The outer length of a drone's folding arm carries a motor pod at its end. Distances count outward from the fold's pivot.

- Inner end: bonded in a 32.06 mm socket, from its floor at 42 mm to its mouth at 83 mm. One blind rivet of 3.2 mm from above and one from below, at 62 mm.
- Outer end: clamped by the pod from 315 mm to a shoulder at 355 mm, in a 32.06 mm bore. The tip of an M3 screw enters from above at 350 mm and keeps the pod upright.
- Inside lies a coil of power leads, 26.4 mm across.
- Load: the rotor lifts 104 N at 417 mm.
- This weight is swung by hand in folding, and there are six to an aircraft, so grams count. Cost counts too.
- Sun, dust and drizzle; 1,200 a year.

Bending peaks at the socket's mouth: 104 N x 334 mm = 35 N m. With a wall of 0.8 mm, a 32 mm tube of 6061 has a section modulus of 597 mm³, so it works at 58 MPa. At the rivet holes, 21 mm inside the socket, it would reach 72 MPa if the tube carried everything alone. Both are far below the yield of about 275 MPa.

The thin wall brings the weight to 66 g, against 82 g with a 1 mm wall. It also leaves a 30.4 mm bore, 2 mm clear all round the coil. Carbon tube of the same weight would cost more.

The tube is bought ground to h9 outside, 31.94 to 32 mm, so that it enters both 32.06 mm bores and leaves room for the adhesive. It is sawn to 313 mm, to reach from shoulder to shoulder. Three holes are drilled: 3.3 mm through top and bottom for the rivets, 20 mm from the inner end, and 3.1 mm through the top only, 5 mm from the outer end, for the locating screw.

CAD program (OpenSCAD, mm):

```openscad
// Arm tube. It lies along x, with z up; x = 0 is its inner end, 42 mm out from the fold's pivot.

$fn = 96;

ROTOR_RADIUS = 750;
TUBE_D = 32;
TUBE_WALL = 0.8;
RIVET_HOLE_D = 3.3;
HINGE_AT = 333;
TUBE_SEAT = 42;
TUBE_RIVET_X = 62;
CAP_TO = -72;
POD_TUBE_SEAT = -62;
POD_SCREW_X = (CAP_TO + POD_TUBE_SEAT) / 2;
POD_SCREW_HOLE_D = 3.1;  // its tip keeps the pod upright on the tube

eps = 0.01;

// A round feature along x.
module rod_x(d, x0, x1) {
    translate([x0, 0, 0])
        rotate([0, 90, 0])
            cylinder(d = d, h = x1 - x0);
}

// A round feature along z.
module rod_z(d, z0, z1, x = 0) {
    translate([x, 0, z0])
        cylinder(d = d, h = z1 - z0);
}

ARM_TUBE_LENGTH = ROTOR_RADIUS + POD_TUBE_SEAT - HINGE_AT - TUBE_SEAT;
ARM_TUBE_HOLE_X = TUBE_RIVET_X - TUBE_SEAT;
ARM_TUBE_POD_HOLE_X = ARM_TUBE_LENGTH + POD_SCREW_X - POD_TUBE_SEAT;

difference() {
    rod_x(TUBE_D, 0, ARM_TUBE_LENGTH);
    rod_x(TUBE_D - 2 * TUBE_WALL, -eps, ARM_TUBE_LENGTH + eps);
    rod_z(RIVET_HOLE_D, -TUBE_D, TUBE_D, ARM_TUBE_HOLE_X);
    rod_z(POD_SCREW_HOLE_D, 0, TUBE_D, ARM_TUBE_POD_HOLE_X);
}
```
